A compression spring throws the contacts of a fuse switch, and this bar runs through it to keep it straight and to take its fixed end. Distances count from the 10 mm anchor pin on which the bar swings: the moving drive pin comes in from 99.7 to 87 mm and back at every switching, and has a groove 10 mm in diameter and 4.3 mm wide for the bar to slide in. The spring, 30 mm outside and 20 mm inside, is 68.7 mm long when the drive pin is farthest away, and presses on it through a washer with a 19 mm bore whose spring side lies 10 mm short of the pin's centre; the force peaks at 24 mm × 57 N/mm = 1,370 N, and 3,000 bars are needed a year.

All the work lies in one plane, so a flat 4 mm plate of S355, laser-cut, can be eye, spring seat and guide at once. It fits the drive pin's 4.3 mm groove, which also keeps it at its height.

The spring's fixed end belongs at 99.7 − 10 − 68.7 = 21 mm. There the bar steps from a 30 mm head, as wide as the spring, to an 18.4 mm tongue. The spring rests on two steps of about 5 × 4 mm, so 1,370 / 40 = 34 MPa. Across its corners the tongue measures 18.8 mm and just passes the washer's 19 mm bore.

The tongue ends in an open fork, 10.6 mm wide, that straddles the drive pin. Its floor at 80 mm stays 2 mm clear of the pin at its nearest, and the tips at 108 mm still reach past it at its farthest. The eye is reamed to 10.15 mm, since the bar swings on it at every operation.

The model, in FreeCAD:

```python
"""Guide bar."""

import math
import FreeCAD as App
import Part
from FreeCAD import Vector

PLAY = 0.3
CRANK = 60
ANCHOR = 147
DRIVE_T = 4
JOURNAL = 10
GUIDE_W = 18.4
GUIDE_SHOULDER = 21
GUIDE_L = 108
MAIN_SPRING = {"wire": 5, "outer": 30, "active_coils": 7, "free_length": 80}  # 1,370 N at its shortest
BEARING = JOURNAL + 0.15


def outline(corners):
    """A polygon; a corner's third number is its own radius."""
    points = [Vector(c[0], c[1], 0) for c in corners]
    bends = []
    for i, corner in enumerate(corners):
        p = points[i]
        radius = corner[2] if len(corner) > 2 else 0
        back = (points[i - 1] - p).normalize()
        ahead = (points[(i + 1) % len(points)] - p).normalize()
        half_angle = back.getAngle(ahead) / 2
        reach = radius / math.tan(half_angle)
        middle = p + (back + ahead).normalize() * (radius / math.sin(half_angle) - radius)
        bends.append((p + back * reach, middle, p + ahead * reach, radius))

    edges = []
    for i, (start, middle, end, radius) in enumerate(bends):
        edges.append(Part.LineSegment(bends[i - 1][2], start).toShape())
        if radius:
            edges.append(Part.Arc(start, middle, end).toShape())
    return Part.Face(Part.Wire(edges))


def both_sides(half):
    return half + [(-u, *rest) for u, *rest in reversed(half)]


head, slot = MAIN_SPRING["outer"] / 2, JOURNAL / 2 + PLAY
profile = outline(both_sides([(head, -12, 10), (head, GUIDE_SHOULDER), (GUIDE_W / 2, GUIDE_SHOULDER), (GUIDE_W / 2, GUIDE_L, 2),
                              (slot, GUIDE_L, 1), (slot, ANCHOR - CRANK - 7, 4)]))
guide = profile.translated(Vector(0, 0, -DRIVE_T / 2)).extrude(Vector(0, 0, DRIVE_T))
guide = guide.cut(Part.makeCylinder(BEARING / 2, DRIVE_T + 2, Vector(0, 0, -DRIVE_T / 2 - 1)))

result = guide
Part.show(result)
```
